Four splayed legs hold up a 25 kg spraying drone, and 1,600 pieces a year are needed to fix their upper ends under its 2 mm hub plate. The datum is the point on the plate's underside where the leg's axis meets it, leaning 22.5 degrees outward going down: round it the plate has three 4.5 mm holes for M4 x 8 screws from above, one 12 mm inboard and two 6 mm outboard and 10.4 mm to either side, and the leg is an 18 mm tube with a 3.4 mm hole running fore and aft, 15 mm from its upper end, for an M3 x 30 bolt. In a hard landing the ground pushes up with 124 N at the foot, 432 mm down the leg, which bends this joint with about 20 N m; mud and pesticide reach it.

The bending tries to lift the inboard side off the plate, so the seat has to be broad. The upper part is 36 mm across, and the inboard screw then takes at most about 570 N, easy for M4 with 6 mm of thread engaged.

The piece is round about the leg's axis, so it is turned from 6061 bar. Tilted soft jaws then hold it while the top is faced at 22.5 degrees and the threads are cut square to that face.

The leg's seat is 18.1 mm wide, for bonding, and runs from 17 to 42 mm below the datum. Starting at 17 mm keeps the tube below the screw holes, the deepest of which end about 12.5 mm down. A 12 mm bore goes on up through the head.

Round the leg the body narrows to 25 mm, a wall of almost 3.5 mm. The cross bolt passes at 32 mm and backs up the glue. The piece is anodised.

The part in CadQuery (millimetres):

```python
"""Leg socket. Z runs up the leg; the slanted face lies against the bottom plate."""

import math
import cadquery as cq


def sin(degrees):
    return math.sin(math.radians(degrees))


def cos(degrees):
    return math.cos(math.radians(degrees))


def tan(degrees):
    return math.tan(math.radians(degrees))


M3_CLEAR = 3.4
M4_CORE = 3.3
EDGE = 0.5  # lead-in chamfer
GLUE_GAP = 0.1
LEG_D = 18
SPLAY = 22.5
LEG_START = 17
LEG_RING_D = 25
WEDGE_D, WEDGE_H, LEG_SOCKET_L, LEG_SOCKET_BORE, LEG_BOLT_AT = 36, 15, 42, 12, 32
LEG_SCREWS, LEG_TAP = [(12 * cos(a), 12 * sin(a)) for a in (60, 180, 300)], 8


def half_section(outside, inside=()):
    """The section of a round piece about Z, from (diameter, z) steps that run upward."""
    bore = list(inside) or [(0, outside[0][1]), (0, outside[-1][1])]
    return cq.Workplane("XZ").polyline([(d / 2, z) for d, z in [*outside, *bore[::-1]]]).close()


def drilled(d, depth, core, thread):
    """The room of a tapped hole down from the origin, with its drill point; it is d wide for the length of its thread, then core wide."""
    steps = [(0.001, -depth - 0.3 * core), (core, -depth), (core, -thread), (d, -thread), (d, 1)]
    return half_section(steps).revolve(360, (0, 0, 0), (0, 1, 0))


LEG_SEAT = LEG_D + GLUE_GAP
WEDGE_TIP = WEDGE_D / 2 * tan(SPLAY)
LEG_SOCKET_OUTSIDE = [
    (LEG_RING_D - 2, -LEG_SOCKET_L),
    (LEG_RING_D, 1 - LEG_SOCKET_L),
    (LEG_RING_D, -WEDGE_H - 3),
    (LEG_RING_D + 6, -WEDGE_H),
    (WEDGE_D - 2, -WEDGE_H),
    (WEDGE_D, 1 - WEDGE_H),
    (WEDGE_D, WEDGE_TIP + 1),
]
LEG_SOCKET_INSIDE = [
    (LEG_SEAT + 2 * EDGE, -LEG_SOCKET_L),
    (LEG_SEAT, EDGE - LEG_SOCKET_L),
    (LEG_SEAT, -LEG_START),
    (LEG_SOCKET_BORE, -LEG_START),
    (LEG_SOCKET_BORE, WEDGE_TIP + 1),
]
WEDGE_FACE = cq.Plane(origin=(0, 0, 0), xDir=(cos(SPLAY), 0, -sin(SPLAY)), normal=(sin(SPLAY), 0, cos(SPLAY)))

above_wedge = cq.Workplane(WEDGE_FACE).rect(2 * WEDGE_D, 2 * WEDGE_D).extrude(WEDGE_D)
screw_hole = drilled(4, LEG_TAP + 2, M4_CORE, LEG_TAP).val()
screw_holes = cq.Workplane(WEDGE_FACE).pushPoints(LEG_SCREWS).eachpoint(lambda loc: screw_hole.moved(loc), True)
bolt_hole = cq.Workplane("XZ", origin=(0, 0, -LEG_BOLT_AT)).circle(M3_CLEAR / 2).extrude(LEG_RING_D, both=True)

result = (
    half_section(LEG_SOCKET_OUTSIDE, LEG_SOCKET_INSIDE)
    .revolve(360, (0, 0, 0), (0, 1, 0))
    .cut(above_wedge)
    .cut(screw_holes)
    .cut(bolt_hole)
)
```
